Left half of a toy walker's gearbox housing; a lid closes it at z = 0. Datum: hip axle; x rearward, y up, z outward, in mm.

- Grip a 5 mm hip axle at (0, 0), 55 N per hip, and a 3.95 mm rod at (9, 0). Insulate the rod out to z = 26, near battery terminals.
- Crankshaft at (0, 31) in a 5 mm bush, from z = 14.5; flange 7 mm with flats 5.8 apart, seated at 17.1. Crank from z = 18.3 to 21.8. A leg link swings on the axle from z = 22; keep it off the crank.
- Gear pins, 2 × 28: (-7.3, 11.4), (1, 17.2), (-6.6, 23.9), ending at z = 19.4, 17, 17. Gear faces at 16, 12.8, 8.4.
- Motor at (-13, 3.2): 20 × 15, flats facing 55°, face at z = 8.6, nose 6 mm.
- Four 1.2 mm wires climb the front, clear of the cranks.
- Battery wall at x = 13.6; circuit board at x = -20 above y = 19.
- 200,000 yearly.

Every axis is parallel, so one moulding that opens along z can hold this end of them all. The gear pins reach 8.6 to 11 mm past the seam into the lid, so the gear centres depend on both moulds and on the spigots' 0.12 mm play. I use ABS with 1.5 mm walls, 18 mm deep.

The axle's bore is 4.94 mm and the rod's 3.89 mm, so both sit tight here. At 55 N the axle presses on its 3.5 mm long seat with 55/(5 × 3.5) = 3 MPa. The gear pins stand in blind bosses that end 0.2 mm from the gears. The first pin ends outside the wall, so its boss continues to z = 20.6. The bush's recess has flats to match its flange.

A ledge and a ring locate the motor's face and nose; the ring is open on the side of the first gear. A sleeve covers the rod to z = 26. A 3 mm peg below the axle ends at z = 21.9 and keeps the leg link off the crank. Two hooks on the front hold the wires in notches slightly narrower than the wires.

Three spigots, 1.2 mm high, line the lid up, and their pilots take its screws.

The model, in build123d:

```python
"""Gear case."""

import math
from collections import namedtuple
from build123d import *

CRANK = (0, 31)
GUIDE_OFFSET = 9  # short side of the parallelogram that keeps each sole level
THIN = 1.5
DRAFT = 0.7
Screw = namedtuple("Screw", "d pilot boss clear well tube")
SMALL = Screw(2.3, 1.85, 4.6, 2.6, 5, 7.2)
WELL_FLOOR = 1.6
SPIGOT, CLOSE_PLAY = 1.2, 0.12  # each screw boss of a limb or the gearbox stands this far into the other half, with this play
PIN_D = 2
PIN_PLAY = 0.15
AXLE_D = 5
GUIDE_EYES = (4, 3)
EYE_PLAY = 0.05
ANCHOR_D = GUIDE_EYES[0] - EYE_PLAY
LINK_Z = (22, 24.7)
GEAR_PLAY = 0.12
CENTRES = (10, 10.1, 10.1, 9.7)
MOTOR_AT, MOTOR_TILT, SECOND_BEARING = (-13, 3.2), 55, 35
CASE = [(12.6, -3.8), (12.6, 36.5), (7, 40.6), (-12, 40.6), (-15.6, 37), (-17.8, 17.2), (-25.3, 9.7), (-25.3, -0.6), (-16.5, -9.2), (-4, -12.8), (2, -12)]
CASE_HALF = 18
ANCHOR_SLEEVE = 26  # the case covers the anchor rod this far out, so that it can't short the cells' terminals
CASE_SCREWS, CASE_TIES = [(-10.6, 36), (8, 8), (-2.8, -8.6)], (125, 0, 265)
CASE_LUG, CASE_LUG_THICK = (-9, 44.5, -5), 2.6  # on the lid only: its z, y and -x, and its thickness
MOTOR_FACE = 8.6
MOTOR_D = 20
MOTOR_FLATS = 15
MOTOR_NOSE = 6
WIRE_HOOKS, WIRE_D = [((-25.3, 4.5), 180), ((-16.7, 27), 173.7)], 1.2  # on the front of the case, far from cranks and links: place and bearing
WHEEL_THICK = 2.8
GEAR_FACES, PINION_LENGTHS = (16, 12.8, 8.4), (4.2, 6, 6)  # outer face of each compound gear's wheel
GEAR_PIN_ENDS, GEAR_PIN_LENGTH = (19.4, 17, 17), 28
BUSH_D, BUSH_FLANGE, BUSH_FLATS, BUSH_SEAT, BUSH_END = 5, 7, 5.8, 17.1, 14.5


def polar(at, radius, angle):
    return at[0] + radius * math.cos(math.radians(angle)), at[1] + radius * math.sin(math.radians(angle))


def bearing(a, b):
    return math.degrees(math.atan2(b[1] - a[1], b[0] - a[0]))


def box(x0, x1, y0, y1):
    return [(x0, y0), (x1, y0), (x1, y1), (x0, y1)]


def anticlockwise(points):
    area = sum(a[0] * b[1] - a[1] * b[0] for a, b in zip(points, points[1:] + points[:1]))
    return points if area > 0 else points[:1] + points[:0:-1]


def stroke(line, width):
    """The outline of a band along a line."""
    sides = []
    for k, point in enumerate(line):
        before, after = bearing(line[max(k - 1, 0)], line[max(k, 1)]), bearing(line[min(k, len(line) - 2)], line[min(k + 1, len(line) - 1)])
        bend = ((after - before + 180) % 360 - 180) / 2
        sides.append([polar(point, width / 2 / math.cos(math.radians(bend)), before + bend + turn) for turn in (90, -90)])
    return [s[0] for s in sides] + [s[1] for s in sides[::-1]]


def slab(points, z0, z1, draft=DRAFT, radius=0):
    """A polygon at z0, drawn to z1 and narrowing by the draft."""
    points = anticlockwise(points)
    wire = Wire.make_polygon([(x, y, z0) for x, y in (points if z1 > z0 else points[::-1])])
    face = Face(wire.fillet_2d(radius, wire.vertices()) if radius else wire)
    return Solid.extrude_taper(face, (0, 0, z1 - z0), draft) if draft else Solid.extrude(face, (0, 0, z1 - z0))


def rib(points, tip, root, radius=0):
    """A wall with this outline at its tip, growing toward its root."""
    grow = abs(root - tip) * math.tan(math.radians(DRAFT))
    points = anticlockwise(points)
    wide = stroke([points[-1], *points, points[0]], 2 * grow)[::-1][1:len(points) + 1]
    return slab(wide, root, tip, radius=radius and radius + grow)


def peg(at, d, z0, z1, draft=DRAFT):
    """A round of diameter d at z0, narrowing toward z1."""
    length, plane = abs(z1 - z0), Plane((*at, z0), x_dir=(1, 0, 0), z_dir=(0, 0, z1 - z0))
    return Solid.make_cone(d / 2, d / 2 - length * math.tan(math.radians(draft)), length, plane) if draft else Solid.make_cylinder(d / 2, length, plane)


def boss(at, d, tip, root, draft=DRAFT):
    return peg(at, d, tip, root, -draft)


def turned(profile, at=(0, 0)):
    """A body of revolution about z from (radius, z) corners; a list is a curve through its points, or a spherical cap to its one point."""
    edges, here = [], profile[0]
    for step in profile[1:] + profile[:1]:
        points = [(r, 0, z) for r, z in [here, *(step if isinstance(step, list) else [step])]]
        if len(points) == 3:
            edges.append(Edge.make_spline(points))
        elif isinstance(step, list):
            (_, _, pole), (r, _, z) = sorted(points)
            chord = math.hypot(r, pole - z)
            edges.append(Edge.make_bezier(points[0], (chord ** 2 / (2 * r), 0, pole), points[1], weights=[1, r / chord, 1]))
        else:
            edges.append(Edge.make_line(*points))
        here = points[-1][::2]
    return Solid.revolve(Face(Wire(edges)), 360, Axis.Z).translate(Vector(at))


def fused(*solids):
    return solids[0].fuse(*solids[1:]) if len(solids) > 1 else solids[0]


def bore(at, d, z0, z1, lead=0.3, draft=0):
    """A hole from its mouth at z0, with a lead-in."""
    way, end = math.copysign(lead, z1 - z0), d / 2 - abs(z1 - z0) * math.tan(math.radians(draft))
    return turned([(0, z0), (d / 2 + lead, z0), (d / 2, z0 + way), (end, z1), (0, z1)], at)


def pilot(at, screw, z0, z1, lead=0.3):
    """The cored hole that a tapping screw forms its thread in."""
    return bore(at, screw.pilot + 0.05, z0, z1, lead, 0.55)


def dowel(at, d, root, tip, draft=0.5, lead=0.3):
    """A pin of diameter d at its chamfered tip."""
    way, grow = math.copysign(lead, tip - root), abs(tip - root) * math.tan(math.radians(draft))
    return turned([(0, root), (d / 2 + grow, root), (d / 2, tip - way), (d / 2 - lead, tip), (0, tip)], at)


def well(at, screw, joint, outside):
    """The well that a screw goes down, and its clearance hole through the floor at the joint."""
    floor = joint + math.copysign(WELL_FLOOR, outside - joint)
    return boss(at, screw.well, floor, outside).fuse(peg(at, screw.clear, floor, 2 * joint - floor, 0))


def spigot(at):
    """The end of a screw boss, which stands across the seam at z = 0."""
    return dowel(at, SMALL.boss - CLOSE_PLAY, 0, -SPIGOT)


def spigot_seat(at, z=0):
    return bore(at, SMALL.boss, z, z - SPIGOT)


ALONG_X = Plane.YZ.location  # stands a shape's z along x: its x and y become y and z
HANDS = (1, -1)


def keyed(d, flats, z0, z1, draft, square=False):
    """A round with two flats, or four."""
    long = flats / 2 if square else d
    return peg((0, 0), d, z0, z1, draft) & slab(box(-flats / 2, flats / 2, -long, long), z0, z1, draft)


def gear_axes():
    """Motor, three compound gears and crankshaft."""
    first = polar(MOTOR_AT, CENTRES[0], MOTOR_TILT)
    second = polar(first, CENTRES[1], SECOND_BEARING)
    span = math.dist(second, CRANK)
    turn = math.degrees(math.acos((CENTRES[2] ** 2 + span ** 2 - CENTRES[3] ** 2) / (2 * CENTRES[2] * span)))
    return [MOTOR_AT, first, second, polar(second, CENTRES[2], bearing(second, CRANK) + turn), CRANK]


AXES = gear_axes()
MOTOR_PLACE = Pos(MOTOR_AT) * Rot(0, 0, MOTOR_TILT)  # its flats face along x


def case_body(side, wall=0):
    edge = stroke([CASE[-1], *CASE, CASE[0]], 2 * wall)[1:len(CASE) + 1] if wall else CASE
    return slab(edge, 0, side * (CASE_HALF - wall), 0.55, 3 - wall)


def case_wells():
    return [well(at, SMALL, -SPIGOT, -CASE_HALF - 1) for at in CASE_SCREWS]


def case_bores(side):
    """For the bush, the hip axle and the anchor rod, which go in from outside."""
    seat = fused(Pos(CRANK) * keyed(BUSH_FLANGE + 0.2, BUSH_FLATS + 0.2, side * CASE_HALF, side * BUSH_SEAT, 0), bore(CRANK, BUSH_D + GEAR_PLAY, side * BUSH_SEAT, side * BUSH_END, 0.2))
    fit = -0.06 if side > 0 else CLOSE_PLAY  # the rods are tight in the case and slide through the lid
    sleeve = bore((GUIDE_OFFSET, 0), ANCHOR_D + 0.3, side * ANCHOR_SLEEVE, side * CASE_HALF, 0.1, 0.55)
    return [seat, sleeve, *(bore(at, d + fit, side * CASE_HALF, side * (BUSH_END - 0.5)) for at, d in (((0, 0), AXLE_D), ((GUIDE_OFFSET, 0), ANCHOR_D)))]


def spacer_cores():
    return [peg(at, 2.6, -CASE_HALF, end - GEAR_PIN_LENGTH - 1.6) for at, end in zip(AXES[1:4], GEAR_PIN_ENDS)]


def hook_places():
    return [Pos(at) * Rot(0, 0, way) for at, way in WIRE_HOOKS]


def hook_notches():
    """Each is narrower than the four wires that are pushed into it."""
    return [place * slab(box(0.2, WIRE_D + 0.15, -2.3, 2.3), 0, 4 * WIRE_D + 0.4, 0.55) for place in hook_places()]


def motor_ribs(side):
    """Ribs round the motor's can; in the case also a ledge for its face, and a seat for its nose that is open toward the first gear."""
    root, r, flat = side * (CASE_HALF - 0.5), MOTOR_D / 2 + 0.25, MOTOR_FLATS / 2 + 0.25
    ribs = [rib(box(-0.7, 0.7, way * r, way * (r + 2.5 + way)), 0, root) for way in HANDS] + [rib(box(-flat - 4, -flat, y - 0.6, y + 0.6), 0, root) for y in (-4.5, 4.5)]
    if side > 0:
        ribs += [rib(box(-0.55, 0.55, way * 6.5, way * (r + 1)), MOTOR_FACE + 0.3, root) for way in HANDS]
        opening = slab([(0, 0), polar((0, 0), 12, -62), polar((0, 0), 12, 62)], MOTOR_FACE, root, 0.55)
        ribs.append(boss((0, 0), MOTOR_NOSE + 2.6, MOTOR_FACE + 0.3, root).cut(opening, peg((0, 0), MOTOR_NOSE + PIN_PLAY, MOTOR_FACE, root, 0.55)))
    else:
        ribs += [rib(box(flat, flat + 1.5, y - 0.6, y + 0.6), 0, root) for y in (-5.5, 5.5)]
    return [MOTOR_PLACE * r for r in ribs]


side = 1

outer, root = side * CASE_HALF, side * (CASE_HALF - 0.5)
if side > 0:
    stops = [GEAR_FACES[0] + 0.2, GEAR_FACES[1] + 0.2, GEAR_FACES[2] + 0.2]
else:
    stops = [face - WHEEL_THICK - length - 0.2 for face, length in zip(GEAR_FACES, PINION_LENGTHS)]
spacers = [boss(at, PIN_D + (2.1 if side > 0 else 2.4), stop, root) for at, stop in zip(AXES[1:4], stops)]
if side > 0:  # the bosses of the second and third gear are opened toward the wheel that passes them
    for k in (1, 2):
        spacers[k] -= Pos(AXES[k + 1]) * Rot(0, 0, bearing(AXES[k + 1], AXES[k])) * slab(box(0.5, 4, -4, 4), stops[k], CASE_HALF - THIN, 1)
inside = [boss(at, SMALL.boss if side > 0 else SMALL.tube, 0, root) for at in CASE_SCREWS]
inside += [rib(stroke([at, polar(at, 6, way)], 4), 0, root) for at, way in zip(CASE_SCREWS, CASE_TIES) if side > 0]
if side < 0:  # one of the motor's ribs is tied to the screw tube beside it
    inside.append(rib(stroke([polar(MOTOR_AT, MOTOR_D / 2 + 1.1, MOTOR_TILT - 90), CASE_SCREWS[2]], 1.4), 0, root))
axle_boss = boss((0, 0), AXLE_D + 3, side * BUSH_END, root)
if side < 0:  # in the lid it is opened toward the motor; a rib backs the wall under the lug
    axle_boss -= Rot(0, 0, bearing((0, 0), MOTOR_AT)) * slab(box(1.6, 6, -6, 6), side * BUSH_END, root, 0.55)
    inside.append(rib(box(-CASE_LUG[2] - CASE_LUG_THICK, 12, CASE[2][1] - 4.2, CASE[2][1]), 0, root))
inside += [axle_boss, *(boss(at, d, side * BUSH_END, root) for at, d in ((CRANK, BUSH_FLANGE + 2), ((GUIDE_OFFSET, 0), ANCHOR_D + 2.8)))]
with BuildPart() as half:
    add(case_body(side))
    add(case_body(side, THIN).cut(*inside, *motor_ribs(side)), mode=Mode.SUBTRACT)
    add([*spacers, peg((GUIDE_OFFSET, 0), ANCHOR_D + 2.3, outer, side * ANCHOR_SLEEVE, 0.5)])
    add(peg((0, -AXLE_D / 2 - 2), 3, outer, side * (LINK_Z[0] - 0.1)))  # keeps the leg link off the crank
    add(case_bores(side), mode=Mode.SUBTRACT)
    if side > 0:
        add([peg(AXES[1], PIN_D + 2.4, outer, GEAR_PIN_ENDS[0] + 1.2), *(spigot(at) for at in CASE_SCREWS)])
        add([place * slab(box(-1, WIRE_D + 1.5, -2, 2), 0, 4 * WIRE_D + 2) for place in hook_places()])
        add([boss(at, PIN_D + 0.02, end + 0.05, stop, 0.55) for at, end, stop in zip(AXES[1:4], GEAR_PIN_ENDS, stops)], mode=Mode.SUBTRACT)
        add([*hook_notches(), peg(MOTOR_AT, PIN_D + 1, CASE_HALF - THIN, outer, 0), *(pilot(at, SMALL, -SPIGOT, CASE_HALF - THIN) for at in CASE_SCREWS)], mode=Mode.SUBTRACT)
    else:
        for at, end, stop in zip(AXES[1:4], GEAR_PIN_ENDS, stops):
            floor = end - GEAR_PIN_LENGTH - 0.15
            add(bore(at, PIN_D + 0.03 + 2 * (stop - floor) * math.tan(math.radians(0.55)), stop, floor, 0.5, 0.55), mode=Mode.SUBTRACT)
        add([*spacer_cores(), *(spigot_seat(at) for at in CASE_SCREWS)], mode=Mode.SUBTRACT)
        add([*case_wells(), peg(MOTOR_AT, 10.2, THIN - CASE_HALF, outer, 0), MOTOR_PLACE * slab(box(-3.4, -1.4, -8, 8), THIN - CASE_HALF, outer, 0)], mode=Mode.SUBTRACT)
        x, y, z = CASE_LUG  # a forked lug for the screw into the torso
        fork = [(CASE[2][1] - 1, 0), (y + 3.6, 0), (y + 3.3, x - 3.2), (y + 1.45, x - 3.2), (y + 1.3, x + 1.4), (y - 1.3, x + 1.4), (y - 1.45, x - 3.2), (CASE[2][1] - 1, x - 3.2)]
        add((ALONG_X * slab(fork, -z - 4, -z + 1, 0)) & slab(box(-z - CASE_LUG_THICK, -z, 30, 60), 0, x - 4, 0.55))
        add(slab([(-z - 1, CASE[2][1] - 1), (-z - 1, y + 3), (-z - CASE_LUG_THICK, y + 3), (-z - 10, CASE[2][1] - 1)], 0, -3.2))  # its gusset

result = half.part
```
